- Closes the back of a robot's joint motor, holds the rotor's rear bearing, and carries the driver board and takes its heat.
- Datum: axis and rear face of the motor casing; backward is positive.
- Casing: 126 mm bore, 136 outside; four M2.5 threads on a 131 mm circle, at 45° + 90° steps.
- Bearing 12 × 21 × 5, from −3 to +2; it locates the rotor. The winding ends at −2, outside 90 mm diameter.
- Board: 80 mm, front face at +4.5; four M3 screws on a 70 mm circle at 45, 100, 260 and 315°.
- A thermal pad, 12 × 54 mm and 3 thick when free, lies 13 to 25 mm from the axis on the 180° side, and should be squeezed by a sixth.
- Motor leads pass at 180°, 48 mm out.
- Rotor speed: 3,830 rpm. 180 a year.

Heat and alignment decide this part. 6061 conducts better than 7075, and the load is only the rotor's.

The bearing seat and the 125.96 mm spigot are turned in one chucking, so the rotor runs central in the winding. The seat needs more depth than the 3.5 mm that plate and spigot have together, so a short collar stands on each side of it. The bearing's outer ring is glued, with 0.3 mm of room behind.

Four milled bosses, 2.5 mm high, set the gap to the board; the 3 mm pad is squeezed to 2.5. Their M3 threads run on through plate and spigot, 6 mm in all.

Ten 17 mm windows lighten the plate, and the one at 180° passes the motor leads. They keep outside the pad, which needs solid metal under it. Two further places on their circle stay closed, because a window there would cut into a board boss.

CAD program (build123d, mm):

```python
"""Leg drive end shield. The motor casing's rear face lies at z = -63.5, and backward is -z."""

import math
from functools import cache
from types import SimpleNamespace
from build123d import *

SLIP = 0.04
LEAD_IN = 0.5
PIN_SLIP = 0.02
END_FLOAT = 0.3
PITCH = {2: 0.4, 2.5: 0.45, 3: 0.5, 4: 0.7, 5: 0.8, 6: 1, 8: 1.25, 10: 1.5}
TAP_DRILL = {2: 1.6, 2.5: 2.05, 3: 2.5, 4: 3.3, 5: 4.2, 6: 5, 8: 6.8, 10: 8.5}
CLEARANCE = {2: 2.4, 2.5: 2.9, 3: 3.4, 4: 4.5, 5: 5.5, 6: 6.6, 8: 9}
CAP_HEAD = {2: (3.8, 2, 1.5), 2.5: (4.5, 2.5, 2), 3: (5.5, 3, 2.5), 4: (7, 4, 3), 5: (8.5, 5, 4), 6: (10, 6, 5), 8: (13, 8, 6)}  # across, high, key
DRILL_POINT = 0.3  # of the diameter, at 118 degrees
BOARD_THICK = 1.6
BOARD_LIFT = 2.5
SHIELD_THICK = 2
LARGE_BOARD = SimpleNamespace(name="Large", d=80, holes=70, angles=(45, 100, 260, 315), screw=3, room=7.5, socket=(10, 24, 12), plug=(14, 11, 9), socket_at=31, lead=6, amps=60,
                              pins=(-1.8, 2.6, 2.6), phases=(-30, 18.8, 3.8), bridge=(-25, -13, -27, 27))  # pins: x, half the pitch, hole; phases: x, pitch, hole; bridge: where the transistors lie
SMALL_BOARD = SimpleNamespace(name="Small", d=46, holes=39, angles=(90, 270), screw=2, room=5.5, socket=(6, 15, 3.5), plug=(7, 7, 5), socket_at=17, lead=4, amps=15,
                              pins=(-0.9, 1.7, 1.4), phases=(-17.8, 8.4, 1.8), bridge=(-15.5, -10.5, -12, 12))


def drive_size(**sizes):
    """A module's levels along its axis: z = 0 is the housing's mounting face, and the output looks up."""
    m = SimpleNamespace(**sizes)
    m.z_roller = -m.lip - m.roller[2]  # back of the output bearing
    m.z_hub = m.z_roller + m.boss  # flange and carrier meet inside its bore
    m.z_rim = m.z_roller - m.rim  # back of the ring gear's rim
    m.z_stator = m.z_roller - m.stage - 0.5
    m.z_back = m.z_stator - m.stack - 2 * m.turns - 2  # back of the housing
    m.z_web = m.z_back + 1 + m.turns + m.web  # front of the rotor shaft's disc
    m.z_input = m.z_web + 1 + m.ball[2]  # front of the front rotor bearing
    m.z_board = m.z_back - SHIELD_THICK - BOARD_LIFT
    m.z_end = round(m.z_board - BOARD_THICK - m.board.room - 3)
    m.cover_circle = (m.d + m.bore) / 2
    m.cup = math.floor(m.cover_circle - CAP_HEAD[m.cover_screw][0] - 0.5)
    return m


LEG = drive_size(name="Leg", ratio=20, d=136, bore=126, seat=110, roller=(70, 100, 13), lip=4, seal=(78, 90, 5), spigot=(96, 2), proud=8, stage=14, rim=3, boss=4,
                 gap=90, hub=77, stack=22, turns=4, web=10, ball=(12, 21, 5), sun=(16, 8, 11.5), mount=(118, 5, 8), out=(56, 6, 6), dowel=32, centre=44,
                 hub_screws=(56, 5, 12, (20, 60, 100)), tie=(4, 16, 7), pin=(6, 32, 6, 90), cover_screw=2.5, cover_screws=4, board=LARGE_BOARD, torque=(100, 300))
SWIVEL = drive_size(name="Swivel", ratio=20, d=100, bore=89, seat=82, roller=(50, 80, 13), lip=4, seal=(58, 70, 5), spigot=(76, 2), proud=7, stage=12.5, rim=2.5, boss=4,
                    gap=62, hub=53, stack=15, turns=3.5, web=6, ball=(12, 21, 5), sun=(11, 6, 8.5), mount=(90, 4, 8), out=(39, 5, 6), dowel=32, centre=9,
                    hub_screws=(21, 5, 12, (0, 60)), tie=(4, 16, 6), pin=(4, 26, 4, 0), cover_screw=2.5, cover_screws=4, board=LARGE_BOARD, torque=(30, 90))
ANKLE = drive_size(name="Ankle", ratio=25, d=70, bore=61, seat=54, roller=(40, 51, 10), lip=2, seal=(43, 48, 3), spigot=(52, 1.5), proud=7, stage=10, rim=2.5, boss=3,
                   gap=41, hub=34, stack=22, turns=3, web=8, ball=(8, 16, 5), sun=(7, 5, 7), mount=(61, 3, 10), out=(30, 4, 3), dowel=26, centre=20,
                   hub_screws=(30, 3, 10, (30, 90)), tie=(2.5, 12, 4.5), pin=(3, 22, 4, 0), cover_screw=2, cover_screws=3, board=SMALL_BOARD, torque=(27, 82))
ARM = drive_size(name="Arm", ratio=20, d=60, bore=51, seat=44, roller=(30, 41, 10), lip=2, seal=(33, 38, 3), spigot=(42, 1.5), proud=6, stage=9, rim=2.5, boss=3,
                 gap=34, hub=28, stack=17, turns=2.5, web=5, ball=(8, 16, 5), sun=(6, 5, 7), mount=(51, 3, 6), out=(22, 3, 3), dowel=24, centre=11,
                 hub_screws=(22, 2.5, 10, (30, 90)), tie=(2.5, 12, 3.8), pin=(3, 22, 4, 0), cover_screw=2, cover_screws=3, board=SMALL_BOARD, torque=(10, 32))
FRONT = Plane.XZ
CUT = Mode.SUBTRACT


def polar(r, angle, centre=(0, 0)):
    return centre[0] + r * math.cos(math.radians(angle)), centre[1] + r * math.sin(math.radians(angle))


def bolt_circle(d, count, start=None):
    start = 180 / count if start is None else start
    return [polar(d / 2, start + 360 * k / count) for k in range(count)]


def discs(d, points=((0, 0),)):
    with BuildSketch() as sketch:
        with Locations(*points):
            Circle(d / 2)
    return sketch.sketch


def pad(plane, sketch, start, end, mode=Mode.ADD):
    """Extrudes a sketch between two levels of a plane."""
    plane = (Plane(plane) if isinstance(plane, Location) else plane).offset(min(start, end))
    extrude(plane * sketch, abs(end - start), dir=plane.z_dir, mode=mode)


def turned(profile):
    """The solid of a profile (r, z) about z; a third number chamfers that corner."""
    points = []
    for before, (r, z, *size), after in zip(profile[-1:] + profile, profile, profile[1:] + profile[:1]):
        corner = Vector(r, z)
        points += [corner + (Vector(*p[:2]) - corner).normalized() * size[0] for p in (before, after)] if size else [corner]
    with BuildPart() as body:
        with BuildSketch(FRONT):
            with BuildLine():
                Polyline(*points, close=True)
            make_face()
        revolve(axis=Axis.Z)
    return body.part


def cut_at(frame, points, profile):
    tool = turned(profile)
    add([frame * Pos(*p) * tool for p in points], mode=CUT)


def drill(frame, points, d, depth, sink=None, blind=False, lead_in=0):
    """Holes down from a frame: plain, counterbored by sink (across, deep), or with a chamfered mouth."""
    mouth = [(sink[0] / 2, 0), (sink[0] / 2, -sink[1]), (d / 2, -sink[1])] if sink else [(d / 2 + lead_in, 0), (d / 2, -lead_in)][:1 + bool(lead_in)]
    cut_at(frame, points, [(0, 0), *mouth, (d / 2, -depth), (0, -depth - blind * DRILL_POINT * d)])


def tap(frame, points, thread, depth, blind=True):
    """Tapped holes; a blind one is drilled three pitches deeper."""
    core, floor = TAP_DRILL[thread] / 2, -depth - 3 * PITCH[thread]
    rest = [(core, -depth), (core, floor), (0, floor - 2 * core * DRILL_POINT)] if blind else [(0, -depth)]
    cut_at(frame, points, [(0, 0), (thread / 2, 0), (thread / 2, -depth), *rest])


FLIP = Rot(180, 0, 0)


def cover_points(m):
    return bolt_circle(m.cover_circle, m.cover_screws)


def board_points(board):
    return [polar(board.holes / 2, a) for a in board.angles]


def lead_points(m):
    """Where the motor's leads leave the stator, and where they are soldered to the board."""
    stator = m.gap / 2 + 3
    return (-stator, 0), (-min(stator, m.board.d / 2 - 3), 0)


@cache
def make_end_shield(name):
    m = DRIVES[name]
    seat, back, spigot = (m.ball[1] + PIN_SLIP) / 2, m.z_back - SHIELD_THICK, (m.bore - SLIP) / 2
    with BuildPart() as shield:
        add(turned([(seat, m.z_back + 3, 0.3), (seat + 2.5, m.z_back + 3), (seat + 2.5, m.z_back + 1.5), (spigot, m.z_back + 1.5, LEAD_IN), (spigot, m.z_back),
                    (m.d / 2, m.z_back), (m.d / 2, back), (seat + 2, back), (seat + 2, back - 1), (seat - 1.5, back - 1), (seat - 1.5, back - END_FLOAT),
                    (seat, back - END_FLOAT)]))
        under = Pos(0, 0, m.z_board) * FLIP
        pad(under, discs(2 * m.board.screw + 1, board_points(m.board)), 0, -BOARD_LIFT)
        tap(under, board_points(m.board), m.board.screw, m.z_back + 1.5 - m.z_board, blind=False)
        drill(Pos(0, 0, m.z_back), cover_points(m), CLEARANCE[m.cover_screw], SHIELD_THICK)
        windows, across = (bolt_circle(88, 12, 0), 17) if m is LEG else (lead_points(m)[:1], 9)
        drill(Pos(0, 0, m.z_back + 1.5), [p for p in windows if all(math.dist(p, q) > 13 for q in board_points(m.board))], across, SHIELD_THICK + 1.5)
    return shield.part


DRIVES = {m.name: m for m in (LEG, SWIVEL, ANKLE, ARM)}

result = make_end_shield('Leg')
```
